- Purpose: presses a 150 mm wafer onto the blade of hand tweezers, with about 8 N.
- Datum: x from the tool's front edge, z from the plane where this part meets the wafer.
- The wafer's rim lies at x = 12.2 on the centre line. Only the band from 0.5 to 3.5 mm inside the rim may be touched, and not by metal.
- The next wafer in the cassette limits thickness over the wafer to 2.2 mm.
- The blade carries two studs, 2 mm across and 4 mm high, at x = 10.8 and 18.8 mm each side of centre. Behind x = 18.5 its middle rises to z = 3 when the jaws shut without a wafer.
- The steel arm above has a neck 6.4 mm wide. Its inner face starts at x = 16.5, z = 10.5 and falls rearward at 7.9°. M2 screws 4.4 and 13.2 mm behind its tip reach 3.5 mm below that face.
- To lock the tool, a sleeve 12 mm wide inside slides forward round both arms, as far as x = 24.5.
- Wafers up to 150 °C; isopropanol washing; static-dissipative.
- 2,000 pieces a year.

The arm's tip sits more than 10 mm above the wafer, while the jaw over the wafer must stay thin. A cranked plate joins the two: 1.6 mm thick over the wafer, or 1.8 mm with its pad, then a 45° rise that begins behind the rim, where no neighbouring wafer is in the way.

Contact is left to a curved pad, raised 0.2 mm and running from 0.6 to 3 mm inside the rim. The front edge is hollowed to a 55 mm radius, so the jaw covers only 3 mm of the wafer in the middle and about 4 mm at the corners.

The studs pass through 3.1 mm holes with 0.55 mm of play all round; a 2° taper releases the core pins.

Under the arm a tang about 5.9 mm wide and 3.65 mm thick takes 3.5 mm of thread. Its top follows the arm's 7.9° slope.

Dissipative PEEK suits the heat and the static limit. At 2,000 a year it is moulded with 1° of draft, then drilled and tapped.

CAD program (build123d, mm):

```python
"""Upper jaw. Origin: over the middle of the blade's front edge, in the plane of the pad."""

from math import radians, sqrt, tan
from build123d import *

DRAFT = 1
TIP_X = 15.5
BEND_X = 125
SLOPE = 3.6
SCREW_XS = (19.9, 28.7)
SCREW_D = 2
JAW_W, JAW_CORNER_X, JAW_BACK_X, JAW_BACK_W, JAW_R = 43.5, 15.4, 24.5, 11, 0.5
RAMP_X = 14.2
UPPER_RAMP = 45
BLEND_R = 2.5
TANG_END_X, TANG_W, TANG_T, TANG_R = 32, 6.2, 3.65, 1.5  # takes the screws
GAP, TOE_IN = 2.5, 0.7  # the open pad over the land, and its lean against the bow of arms and jaws
SEAT_Z = -0.65
STUD_X = 10.8
STUD_SPAN = 37.6
STUD_D = 2
WAFER_D = 150
LIP_X, LIP_R = 9.2, 55
LIP_T, LIP_BEVEL = 1.2, 35
CROWN_X, CROWN_T, WALL = 13.2, 1.8, 2.4
GUIDE_D, GUIDE_TAPER = 3.1, 2
PAD_BAND, PAD_H = (0.6, 3), 0.2  # from the wafer's rim: clear of its edge bevel and of its circuits
STUDS = [(STUD_X, STUD_SPAN / 2), (STUD_X, -STUD_SPAN / 2)]
WAFER_X = STUD_X - sqrt(((WAFER_D + STUD_D) / 2) ** 2 - (STUD_SPAN / 2) ** 2)
REACH = 60  # past any face of a jaw or of its mould
UPPER_ARM = Pos(BEND_X, 0, SEAT_Z) * Rot(0, 2 * SLOPE, 0) * Pos(TIP_X - BEND_X, 0)
UPPER_JAW = Pos(LIP_X, 0, GAP) * Rot(0, -TOE_IN, 0) * Pos(-LIP_X, 0)
UPPER_SEAT = UPPER_JAW.inverse() * UPPER_ARM


def at_x(sketch, *stations):
    """The sketch's corners at these stations."""
    return [corner for corner in sketch.vertices() if any(abs(corner.X - x) < 0.01 for x in stations)]


def below(line, radius=0):
    """All that lies under a line of (x, z) seen from the side, its corners blended."""
    (_, front_z), *corners, (_, back_z) = line
    with BuildPart() as room:
        with BuildSketch(Plane.XZ) as side:
            Polygon((-REACH, -REACH), (REACH, -REACH), (REACH, back_z), *line[::-1], (-REACH, front_z), align=None)
            if radius:
                fillet(at_x(side, *[x for x, _ in corners]), radius)
        extrude(amount=REACH, both=True)
    return room.part


def below_ramp(x, z, angle, face):
    """All that lies under a flat at z, a ramp that rises from it at x, and the plane that the ramp runs into."""
    top, end = (Plane(face).intersect(Axis(start, way))
                for start, way in (((x, 0, z), (1, 0, tan(radians(angle)))), ((2 * JAW_BACK_X, 0, 0), (0, 0, 1))))
    return below([(0, z), (x, z), (top.X, top.Z), (end.X, end.Z)], BLEND_R)


def jaw_plate(z, height):
    """The outline that the jaws share, drafted upward from z."""
    with BuildPart() as plate:
        with BuildSketch(Plane.XY.offset(z)) as plan:
            with BuildLine():
                Polyline((0, 0), (0, JAW_W / 2), (JAW_CORNER_X, JAW_W / 2), (JAW_BACK_X, JAW_BACK_W / 2), (JAW_BACK_X, 0))
                mirror(about=Plane.XZ)
            make_face()
            fillet(plan.vertices(), JAW_R)
        extrude(amount=height, dir=(0, 0, 1))
        draft(plate.faces().filter_by(Plane.XY, reverse=True), Plane.XY.offset(z), DRAFT)
    return plate.part


def jaw_tang(x, z, height):
    """The block for the screws, from x back, drafted upward from z."""
    with BuildPart() as tang:
        with BuildSketch(Pos(x, 0, z)):
            RectangleRounded(TANG_END_X - x, TANG_W, TANG_R, align=(Align.MIN, Align.CENTER))
        extrude(amount=height, taper=DRAFT)
    return tang.part


def under_upper_jaw():
    """All that lies under the upper jaw's plate and tang."""
    return below_ramp(RAMP_X, PAD_H, UPPER_RAMP, UPPER_SEAT * Pos(0, 0, -TANG_T))


tapped = True

tip = UPPER_SEAT.position
with BuildPart() as jaw:
    # Pad
    with BuildSketch(Pos(WAFER_X, 0) * Rot(0, 0, 180)):
        Circle(WAFER_D / 2 - PAD_BAND[0])
        Circle(WAFER_D / 2 - PAD_BAND[1], mode=Mode.SUBTRACT)
    extrude(amount=LIP_T)
    # Cranked plate and tang
    add(below_ramp(CROWN_X, CROWN_T, UPPER_RAMP, UPPER_SEAT * Pos(0, 0, WALL - TANG_T)) - under_upper_jaw())
    add(jaw_plate(0, tip.Z), mode=Mode.INTERSECT)
    add(jaw_tang(tip.X, 0, tip.Z + 1) - under_upper_jaw())
    split(bisect_by=Plane(UPPER_SEAT), keep=Keep.BOTTOM)
    # Hollow front edge and its bevel
    with BuildSketch(Pos(LIP_X - LIP_R, 0, LIP_T) * Rot(0, 0, 180)) as lip:
        Circle(LIP_R)
    extrude(amount=CROWN_T, taper=-LIP_BEVEL, mode=Mode.SUBTRACT)
    extrude(lip.sketch, amount=-CROWN_T, mode=Mode.SUBTRACT)
    with BuildSketch(), Locations(STUDS):
        Circle(GUIDE_D / 2)
    extrude(amount=tip.Z, taper=-GUIDE_TAPER, mode=Mode.SUBTRACT)
    if tapped:
        with Locations([UPPER_SEAT * Pos(x - TIP_X, 0) for x in SCREW_XS]):
            Hole(SCREW_D / 2)

result = jaw.part
```
